The exhaust of a mower's 224 cc engine, running at 3,200 rpm, has to go down through the cutter deck, away from leads and plastic. The silencer's outlet has a 19 mm bore and points sideways from an upright face; measured from the outlet's centre, the deck's top lies 89 mm below, with a 36 mm hole centred 52 mm out from that face, and the cutter's highest point is about 170 below. The pipe is held only at the outlet, must touch nothing on its way and sees heat, vibration, wet grass and salt; 500 are needed a year.

Painted mild steel would soon lose its coat at exhaust heat and then rust, so this is a 304 stainless tube of 22 × 1.5. Its bore matches the outlet's 19 mm. Hot gas at roughly 0.016 m³/s through 284 mm² flows at about 55 m/s.

One bend does the job. The tube runs 33 mm straight out, which leaves room to fix it at the outlet, and turns on a radius of 33, one and a half diameters, over a mandrel. A 90° bend would come down 66 mm from the face, 14 too far out. So it turns through 105°, and the lower leg leans back to cross the deck at 52 mm.

That leg is 75 long and ends 114 below the outlet. It is then 25 below the deck's top, so the gas goes under the deck, while the end stays about 50 above the cutter. In the hole about 6 mm of air remains all round.

The part in build123d (millimetres):

```python
"""Tail pipe. It leads the exhaust down through the deck, clear of it all round, into the blades' blast."""

from math import cos, radians, sin
from build123d import *

def polar(length, angle, start=(0, 0)):
    return start[0] + length * cos(radians(angle)), start[1] + length * sin(radians(angle))


PIPE_D = 22
PIPE_WALL = 1.5
PIPE_R = 33
PIPE_BEND = 105
PIPE_LEGS = (33, 75)
PIPE_KNEE = polar(PIPE_R, 90 + PIPE_BEND, (-PIPE_LEGS[0], -PIPE_R))  # in (y, z) from the outlet
PIPE_WAY = 180 + PIPE_BEND
CUT = Mode.SUBTRACT

lead, tail = PIPE_LEGS
with BuildPart() as pipe:
    with BuildLine(Plane.YZ) as path:
        Line((0, 0), (-lead, 0))
        CenterArc((-lead, -PIPE_R), PIPE_R, 90, PIPE_BEND)
        Line(PIPE_KNEE, polar(tail, PIPE_WAY, PIPE_KNEE))
    with BuildSketch(Plane.XZ):
        Circle(PIPE_D / 2)
        Circle(PIPE_D / 2 - PIPE_WALL, mode=CUT)
    sweep(path=path.line)

result = pipe.part
```
